Please design the leaf from which a small servo rotor's core is stacked. There are two packs, each 25.5 mm long and each carrying a ring of eight magnets.

The magnets are arcs of 41 degrees with an inside radius of 16.2 mm, and they need 0.1 mm of adhesive beneath. They carry about 0.95 T. They must be evenly spaced while the adhesive cures.

The shaft's seat is 22.04 mm across, with a slot 4 mm wide and 1.4 mm deep along it. Peak torque is 9.8 N m for both packs together.

To cancel cogging, the second ring of magnets has to stand 7.5 degrees round from the first. Both packs sit on the same straight slot, and we want one tool for both. The packs should come out ready stacked. Expect 1.2 million leaves a year.

One tool has to give two packs that differ by 7.5 degrees. I set the key tab half of that, 3.75 degrees, off a pole's middle. Turn the second pack over and its magnets move 3.75 degrees the other way, which makes the full stagger on one straight slot.

The leaf is stamped from 0.5 mm M400-50A. Its rim has a radius of 16.1 mm, which leaves the 0.1 mm for adhesive. Eight ribs, 1 mm wide and 0.8 mm high, stand in the 4 degree gaps and space the magnets.

The bore is 22.1 mm and the tab 3.94 mm wide. Both have 0.06 mm of play, which retaining compound fills. Between bore and rim 5.05 mm of iron is left. Half a magnet's flux gives 0.95 × 12.8/2/5.05 = 1.2 T there, short of saturation.

Four half-sheared pegs, 1.5 mm across at radius 13.6 mm, lock each leaf to the next in the die.

The part in OpenSCAD (millimetres):

```openscad
// Rotor lamination. Ribs space the magnets. The key tab lies half the stagger off a pole, so the second pack, turned over, gives the stagger.

$fn = 192;
eps = 0.01;

BALANCE_BORE = 22;  // bore of the balance rings, which are pressed on the same seat as the core
BALANCE_GRIP = 0.04;  // their grip there
CORE_SEAT_D = BALANCE_BORE + BALANCE_GRIP;
SPLINE_W = 4;  // the slot that keys the rotor core
SPLINE_DEEP = 1.4;
LAMINATION_T = 0.5;
// half-sheared pegs, which the die presses into the leaf before
INTERLOCK_D = 1.5;
INTERLOCK_H = 0.25;
INTERLOCK_GRIP = 0.02;
POLES = 8;
STAGGER = 7.5;
ROTOR_D = 40;
BAND_T = 0.3;
MAGNET_T = 3.5;
BOND_T = 0.1;
CORE_R = ROTOR_D / 2 - BAND_T - MAGNET_T - BOND_T;
CORE_PLAY = 0.06;  // retaining compound fills the play on seat and key
CORE_RIB_W = 1;
CORE_RIB_H = 0.8;
CORE_INTERLOCK_R = 13.6;

function polar(r, angle) = [r * cos(angle), r * sin(angle)];

CORE_INTERLOCKS = [for (k = [0:3]) polar(CORE_INTERLOCK_R, 45 + 90 * k)];

last = false;

// One leaf of a pack, pegs up. They press into the pits of the leaf above; the top leaf (last), which the die makes first, is pierced instead, so that the packs part in the die.
module interlocked(places, last) {
    difference() {
        linear_extrude(LAMINATION_T) children();
        for (p = places)
            translate([p.x, p.y, -eps])
                cylinder(d = INTERLOCK_D, h = (last ? LAMINATION_T + eps : INTERLOCK_H) + eps);
    }
    if (!last)
        for (p = places)
            translate([p.x, p.y, LAMINATION_T - eps])
                cylinder(d = INTERLOCK_D + INTERLOCK_GRIP, h = INTERLOCK_H + eps);
}

module flat() {
    difference() {
        union() {
            circle(CORE_R);
            for (k = [0:POLES - 1])
                rotate(180 / POLES + STAGGER / 2 + k * 360 / POLES)
                    translate([CORE_R, 0])
                        square([2 * CORE_RIB_H, CORE_RIB_W], center = true);
        }
        circle(d = CORE_SEAT_D + CORE_PLAY);
    }
    translate([0, CORE_SEAT_D / 2])
        square([SPLINE_W - CORE_PLAY, 2 * (SPLINE_DEEP - 0.2)], center = true);
}

interlocked(CORE_INTERLOCKS, last) flat();
```
